Behind the reclined seat of a one-person drone, a cross bar must carry the seat back between two frame stays. Taking the middle of the bar as datum, the stays' flat inner faces cross its axis 350 mm to each side and lean outward going up, at 24° from square to the axis; the seat back, a 2 mm sheet sloping 44° above horizontal, rests on the bar and is held by M8 bolts at 70 mm to each side, square to the sheet. In a 4 g landing the passenger's trunk presses on it with 1.8 kN square to the seat back, shared by both bolts; twelve are needed a year, for use in salt air.

A bar that takes its load square to the seat back wants a flat face lying in the same slope, so I use square tube, 30 × 30 × 2 mm, turned to 44°. The material is 6061, welded to the stays and aged and painted with the frame.

Each end is mitred to its stay's leaning face, which gives a closed joint to weld. The centre line measures 700 mm.

Two 14 mm holes go right through at ±70 mm. Short tubes are welded into them, because an M8 bolt drawn tight on a bare 2 mm wall would crush it.

The holes are the weakest section. Even with the ends counted as hinges, the moment there is 900 N × 0.28 m = 252 N m. Without the welded tubes the section modulus is 1,230 mm³, so the stress is 205 MPa. Unwelded 6061-T6 yields at 240, but the short tubes' welds lie in this very section: beside them about 200 is left if the bar is welded in T4 and then aged, and nearer 115 if it is welded in T6. With hinged ends the bar as drawn thus falls just short. Before it is made, its wall must go from 2 to 3 mm, which gives 1,630 mm³ and 154 MPa, and the tube must be bought in T4 and welded before the frame is aged. The welded ends lower it further.

The model, in CadQuery:

```python
"""Back bar. The origin lies at one end of its centre line: x runs along the bar, whose middle is at x = 350,
y up the slope of the seat back, and z square to the seat back, toward its sheet."""

import math
import cadquery as cq

ARMS = 8
FIRST_ARM = 22.5
FLOOR_Z = 1245
FOOT_T = 12
FOOT_R = 650
FRAME_WALL = 2
RAIL_X = 270
FRAME_TOP = 490
PILLAR_T = 40
STAY_Y = -90
BACK_BAR = 30
LINER_D = 14
SEAT_T = 2
SEAT_REAR, SEAT_LOW, PAN_ANGLE = -352, 390, 15  # the pan is a ramp that the passenger cannot slide over
BACK_ANGLE = 44
STRAP_X = 70


def tan(degrees):
    return math.tan(math.radians(degrees))


X, Y = cq.Vector(1, 0, 0), cq.Vector(0, 1, 0)
SIDES = (1, -1)


def setback(angle, t):
    """From the start of a bend to the corner of its outer faces."""
    return 2 * t * tan(abs(angle) / 2)


SECTOR = 360 / ARMS
FOOT_Z = FLOOR_Z - FOOT_T


def pillar_head(k):
    angle = math.radians(FIRST_ARM + SECTOR * k)
    return cq.Vector(FOOT_R * math.cos(angle), FOOT_R * math.sin(angle), FOOT_Z)


MIDDLE_LINE = (cq.Vector(RAIL_X, pillar_head(7).y, FRAME_TOP), pillar_head(7))
STAY_LINE = (cq.Vector(RAIL_X, STAY_Y, FRAME_TOP), pillar_head(0))
SIDE_UP = (MIDDLE_LINE[1] - MIDDLE_LINE[0]).normalized()
SIDE_OUT = Y.cross(SIDE_UP)

FOLD = PAN_ANGLE + BACK_ANGLE
SEAT_AT = cq.Location((0, SEAT_REAR, SEAT_LOW), (1, 0, 0), -PAN_ANGLE) * cq.Location((0, -setback(FOLD, SEAT_T), 0))
BACK = cq.Location((0, 0, 2 * SEAT_T), (1, 0, 0), FOLD) * cq.Location((0, 0, -2 * SEAT_T))
BACK_PLANE = cq.Plane(SEAT_AT * BACK)
BAR_MIDDLE = BACK_PLANE.origin - BACK_PLANE.zDir * (BACK_BAR / 2)
STAY_WAY = STAY_LINE[1] - STAY_LINE[0]
STAY_INSIDE = STAY_LINE[0] - SIDE_OUT * (PILLAR_T / 2)
BAR_END = STAY_INSIDE + STAY_WAY * (BACK_PLANE.zDir.dot(BAR_MIDDLE - STAY_INSIDE) / BACK_PLANE.zDir.dot(STAY_WAY))


def make_back_bar():
    length = 2 * BAR_END.x
    inside = BACK_BAR - 2 * FRAME_WALL
    bar = (
        cq.Workplane("YZ", origin=(-BACK_BAR, 0, 0))
        .rect(BACK_BAR, BACK_BAR)
        .rect(inside, inside)
        .extrude(length + 2 * BACK_BAR)
    )

    # both ends are sawn to the inner faces of the stays
    for x, side in ((0, -1), (length, 1)):
        normal = (side * SIDE_OUT.dot(X), SIDE_OUT.dot(BACK_PLANE.yDir), SIDE_OUT.dot(BACK_PLANE.zDir))
        waste = (
            cq.Workplane(cq.Plane(origin=(x, 0, 0), xDir=(0, 1, 0) if normal[1] == 0 else (-normal[1], normal[0], 0), normal=normal))
            .rect(4 * BACK_BAR, 4 * BACK_BAR)
            .extrude(2 * BACK_BAR)
        )
        bar = bar.cut(waste)

    bolts = (
        cq.Workplane("XY")
        .pushPoints([(length / 2 + s * STRAP_X, 0) for s in SIDES])
        .circle(LINER_D / 2)
        .extrude(BACK_BAR, both=True)
    )
    return bar.cut(bolts)


result = make_back_bar()
```
